A Mini-ITX computer board hangs upright on the back of a robot's sensor tower and needs a housing, open at the front for a separate cover. In mm, from the board's middle; depth from the posts' back faces.

- Board: 170 x 170 x 1.6, standard holes, held by M3 threads, its back at depth 10.
- Ports: one side edge, from 69 below the middle to 59 above, depth 11.6 to 40.6.
- Cover: 172.2 square, its outer face at depth 44, carried by the board's own spacers.
- Two slotted posts at 64 to each side take M5 screws at any height. The screws have low heads, 3.3 high with their washers.
- Room: 97 below the middle, 118 above.
- Board and heat sink weigh 0.35 kg and give off 15 W.
- Sun, dry weather; three a year.

A folded box would need separate standoffs and an insulating sheet under the board. Printing gives tray and bosses in one piece, and three a year need no mould. ASA bears the sun.

The case is 178 mm square and 44 mm deep, so that the cover ends flush. Walls of 2.5 mm leave 173 mm inside, 0.4 mm round the cover. The floor is 4 mm thick because the whole case hangs by it.

Four bosses, 10 mm across, rise to the board's depth of 10 mm. Each has a 4 mm hole, 7 mm deep, for a threaded metal insert, since screws driven into plastic wear out. Four 5.5 mm holes, 128 mm apart across and 110 mm in height, meet the posts' slots. Their screw heads end 7.3 mm deep, clear of the board.

One side wall is cut away over 130 mm from depth 11 to the open front. The board drops in with its ports, and nothing has to be threaded through a window.

The model, in CadQuery:

```python
"""Computer case."""

import cadquery as cq

CLEAR = {3: 3.4, 4: 4.5, 5: 5.5, 6: 6.6, 8: 9}
TOWER_X = 64
CASE = 178
CASE_DEEP = 44
CASE_WALL = 2.5
CASE_FLOOR = 4
CASE_R = 5
CASE_SCREWS = 110
CASE_BOSS_D = 10
CASE_BOSS_H = 10
PORT_NOTCH = (-70, 60)
ITX = 170
CASE_BOSSES = [(x - ITX / 2, y - ITX / 2) for x, y in ((10.16, 6.35), (33.02, 163.83), (165.1, 6.35), (165.1, 163.83))]  # Mini-ITX holes
INSERT_D = 4
INSERT_DEEP = 7
UP = (True, True, False)


def make_computer_case():
    """Lies on its floor; upright on the tower, +y is up and -x is the side of the ports."""
    inside = CASE - 2 * CASE_WALL
    pocket = (
        cq.Workplane("XY", origin=(0, 0, CASE_FLOOR))
        .box(inside, inside, CASE_DEEP, centered=UP)
        .edges("|Z")
        .fillet(CASE_R - CASE_WALL)
    )
    notch = cq.Workplane("XY", origin=(-CASE / 2, sum(PORT_NOTCH) / 2, CASE_BOSS_H + 1)).box(
        4 * CASE_WALL, PORT_NOTCH[1] - PORT_NOTCH[0], CASE_DEEP, centered=UP
    )
    bosses = (
        cq.Workplane("XY", origin=(0, 0, CASE_FLOOR))
        .pushPoints(CASE_BOSSES)
        .circle(CASE_BOSS_D / 2)
        .extrude(CASE_BOSS_H - CASE_FLOOR)
    )
    return (
        cq.Workplane("XY")
        .box(CASE, CASE, CASE_DEEP, centered=UP)
        .edges("|Z")
        .fillet(CASE_R)
        .faces("<Z")
        .chamfer(0.6)
        .cut(pocket)
        .cut(notch)
        .union(bosses)
        .copyWorkplane(cq.Workplane("XY", origin=(0, 0, CASE_BOSS_H)))
        .pushPoints(CASE_BOSSES)
        .hole(INSERT_D, INSERT_DEEP)
        .rarray(2 * TOWER_X, CASE_SCREWS, 2, 2)
        .hole(CLEAR[5])
    )


result = make_computer_case()
```
